A powered exoskeleton holds the upper part of each of its pilot's lower legs with a strap 50 mm wide and 2 mm thick, and this plate, needed twice a year for indoor use, anchors both the strap's ends, one of which can pull with 750 N in the plate's plane. It lies on the leg's side of a shank tube 57.15 mm wide, which has a 6.6 mm hole at 19 mm and a 10.5 mm hole at 61 mm below its upper end, both on the centre line; the M10 bolt in the larger one must be drawn to 10 kN. Nothing may stand above the tube's end, where the knee folds, no nut may stand on the leg's side, and a pad 90 mm wide covers the middle there.

Since no nut may face the leg, the plate itself is tapped, M6 and M10. That calls for metal: 6.35 mm 6061-T6 gives the M10 just over four turns, enough for 10 kN at 20 Nm, but not for a full-strength bolt's usual torque.

The plate is laser-cut, 124 × 75 mm, with its top edge level with the tube's end. The outer slots, 7 × 54 mm, stand 52 mm from the centre line, so the strap passes clear of both tube and pad. They leave a bar 6.5 mm wide at each edge. As a beam built in at both ends, it sees 750 × 54 / 12 = 3,375 Nmm, or 75 MPa. An inner pair of slots stands at 37 mm.

Tumbling rounds the cut edges, which would otherwise chafe the webbing.

CAD program (build123d, mm):

```python
"""Calf plate. The origin lies on the centre line, 112 mm above the tube's upper end; y runs up the shank, and z from the plate's leg side to the tube."""

from math import acos, radians, sin, tan
from build123d import *

INCH = 25.4
PLATE = INCH / 4
TUBE_TOP = -112
CALF_SCREW_Y = -131
CALF_BOLT_Y = -173
STRAP_PLATE, STRAP_SLOTS, SLOT_W, SLOT_L = (124, 75), (37, 52), 7, 54
CALF_Y = TUBE_TOP - STRAP_PLATE[1] / 2


def face_at(z, up=True):
    """The plane of a face at height z that looks up or down; x and y keep their signs in the points that go with it."""
    return Plane(origin=(0, 0, z), x_dir=(1, 0, 0), z_dir=(0, 0, 1 if up else -1))


def spun(profile):
    """A solid of revolution about z, from (diameter, z) corners."""
    rim = Wire.make_polygon([(d / 2, 0, z) for d, z in profile])
    return Solid.revolve(Face(rim), 360, Axis.Z)


def sink(profile, points, plane):
    """Cuts a round hole of (diameter, depth) steps into the face at each point."""
    tool = spun([(0, 0), *[(d, -depth) for d, depth in profile], *([(0, -profile[-1][1])] if profile[-1][0] else [])])
    under = plane.z_dir.Z < -0.5
    add([plane.location * Pos(x, -y if under else y) * tool for x, y in points], mode=Mode.SUBTRACT)


def point_of(d):
    return d / 2 / tan(radians(59))


def drilled(d, depth, points, plane, lead=0.0, blind=False):
    mouth = [(d + 2 * lead, 0), (d, lead)] if lead else [(d, 0)]
    sink([*mouth, (d, depth), *([(0, depth + point_of(d))] if blind else [])], points, plane)


def corners(outline, closed=True):
    """Each corner (x, y) or (x, y, radius) of an outline as (start, end, radius, turn, middle) of its rounding."""
    out = []
    for k, (x, y, *radius) in enumerate(outline):
        here = Vector(x, y)
        if not radius or not radius[0] or not closed and k in (0, len(outline) - 1):
            out.append((here, here, 0, 0, here))
            continue
        back, on = ((Vector(*outline[j % len(outline)][:2]) - here).normalized() for j in (k - 1, k + 1))
        half = acos(back.dot(on)) / 2
        reach, inward = radius[0] / tan(half), radius[0] / sin(half) - radius[0]
        out.append((here + back * reach, here + on * reach, radius[0], 1 if on.cross(back).Z > 0 else -1, here + (back + on).normalized() * inward))
    return out


def shape(outline):
    """The face inside an outline with rounded corners."""
    rounds, edges = corners(outline), []
    for (start, end, radius, _, middle), (following, *_) in zip(rounds, rounds[1:] + rounds[:1]):
        if radius:
            edges.append(Edge.make_three_point_arc(start, middle, end))
        if (following - end).length > 1e-6:
            edges.append(Edge.make_line(end, following))
    return Face(Wire(edges))


def slab(outline, zs, plane=Plane.XY, mode=Mode.ADD):
    extrude(plane.offset(zs[0]) * shape(outline), amount=zs[1] - zs[0], dir=plane.z_dir, mode=mode)


def rect(w, h, r=0.0, x=0.0, y=0.0):
    return [(x - w / 2, y - h / 2, r), (x + w / 2, y - h / 2, r), (x + w / 2, y + h / 2, r), (x - w / 2, y + h / 2, r)]


def strap_slots(y):
    return [rect(SLOT_W, SLOT_L, 3, x, y) for offset in STRAP_SLOTS for x in (-offset, offset)]


y = CALF_Y
holes = [(6, CALF_SCREW_Y), (10, CALF_BOLT_Y)]

with BuildPart() as plate:
    slab(rect(*STRAP_PLATE, 4, y=y), (0, PLATE))
    for slot in strap_slots(y):
        slab(slot, (0, PLATE), mode=Mode.SUBTRACT)
    for d, hole_y in holes:
        drilled(d, PLATE, [(0, hole_y)], face_at(PLATE))

result = plate.part
```
